A lift cylinder stands upright in a stacker's mast. Near its top a 20 mm thick steel bracket steadies it from behind, with a half-round seat. We need the piece that closes the seat from the front. Measure from the cylinder's axis.

- The cylinder's collar is 60 mm across.
- The bracket's flat faces lie 1 mm behind the axis. They have M8 threads, 16 deep, 42 mm to each side and at mid-thickness, which point forward.
- Side load at the cylinder's head: 400 N, 2 % of its greatest thrust.
- A bracket on the moving carriage passes 58 mm to one side, and other parts pass 50 mm ahead.
- A breather sits on the collar just below the bracket's underside, so stay above that level.
- It must come off with a hex key from the front. 300 a year.

This is half of a clamp, and its whole shape lies in one outline, so I cut it by laser from 20 mm S235 plate, the same thickness as the bracket. It then stays clear of the breather below.

The bore is 60 mm, like the collar. The cap's flat faces stop 1 mm ahead of the axis, which leaves a 2 mm gap to the bracket, so the screws pull on the collar and not on metal meeting metal.

The ears reach 54 mm to each side, 4 mm inside the passing bracket. They are 21 mm deep under the screw heads, so an M8 x 35 enters the thread by 12 mm. In front of the collar 10 mm of steel remains, and the front corners slope back to the ears. The two 9 mm holes run through the plate's edge and are drilled in a jig. Tumbling breaks the cut edges.

The part in OpenSCAD (millimetres):

```openscad
// Stay cap.

$fn = 180;

STAY_T = 20;
CAP_SCREW_X = 42;
COLLAR_D = 60;
CLEAR_M8 = 9;
SIDES = [1, -1];
eps = 0.01;

function unit(v) = v / norm(v);

// Points of the arc that rounds corner p, between its neighbours a and b.
function rounded(a, p, b, radius, steps = 24) =
    let (
        u = unit(a - p),
        v = unit(b - p),
        half = acos(u * v) / 2,
        inward = unit(u + v),
        centre = p + inward * radius / sin(half),
        middle = atan2(-inward.y, -inward.x),
        turn = sign(u.y * v.x - u.x * v.y)
    )
    [for (i = [0 : steps])
        let (angle = middle + turn * (90 - half) * (2 * i / steps - 1))
        centre + radius * [cos(angle), sin(angle)]];

function both_halves(half) = concat(
    half,
    [for (i = [len(half) - 1 : -1 : 0]) [-half[i][0], half[i][1], half[i][2]]]
);

// A face through corners [u, v, radius]; radius 0 leaves a corner sharp.
module outline(corners) {
    n = len(corners);
    xy = [for (c = corners) [c[0], c[1]]];
    polygon([
        for (i = [0 : n - 1])
            each corners[i][2] > 0
                ? rounded(xy[(i + n - 1) % n], xy[i], xy[(i + 1) % n], corners[i][2])
                : [xy[i]]
    ]);
}

difference() {
    linear_extrude(STAY_T)
        difference() {
            outline(both_halves([[54, -1, 0], [54, -22, 3], [32, -22, 3], [20, -40, 10]]));
            circle(d = COLLAR_D);
        }
    for (side = SIDES)
        translate([side * CAP_SCREW_X, -22 - eps, STAY_T / 2])
            rotate([-90, 0, 0])
                cylinder(d = CLEAR_M8, h = 21 + 2 * eps);
}
```
